We need a plate to carry the machine's electrical and air ratings on the front of a benchtop dispensing robot. It sits on the flat face of an aluminium cover.

Take the plate's middle on that face as the datum. The flat runs 26 mm up and 26 mm down before the cover bevels away. To the right, a warning label starts at 55 mm. The moving head passes 2.5 mm in front of the face, so nothing may stand prouder than that.

The plate carries no load. It gets wiped clean of glue and must stay readable indoors for the machine's life. The cover shouldn't need extra holes. Quantity: 300 a year.

The plate has to be large enough to read, yet thin enough for the head to pass. I make it 86 × 50 mm: that leaves 1 mm to the bevel above and below, and 12 mm to the warning label.

At 0.5 mm thick it takes little of the 2.5 mm gap. It is glued on, so neither the plate nor the cover needs holes for it, and no screw heads stand proud of it.

Aluminium 5052 sheet, cut by laser, needs no tool of its own. Corners of 5 mm radius leave no sharp point to catch a cloth or lift from the glue. The plate is anodised black.

A blank plate would show no ratings, so it carries three lines: "230 V~ 50/60 Hz", "320 W" and "AIR 0.6 MPa". The letters are 5 mm high, at which the longest line takes about 52 mm of the 86 mm width. They are marked by laser through the black after anodising, so that wiping doesn't take them off. The marking has no depth to speak of, so the program gives it as a comment.

The model, in CadQuery:

```python
"""Rating plate."""

import cadquery as cq

PLATE = (86, 50, 0.5)
# Marked by laser through the black anodising, in three centred lines of 5 mm letters:
# 230 V~ 50/60 Hz
# 320 W
# AIR 0.6 MPa

result = (
    cq.Workplane("XY")
    .box(*PLATE, centered=(True, True, False))
    .edges("|Z")
    .fillet(5)
)
```
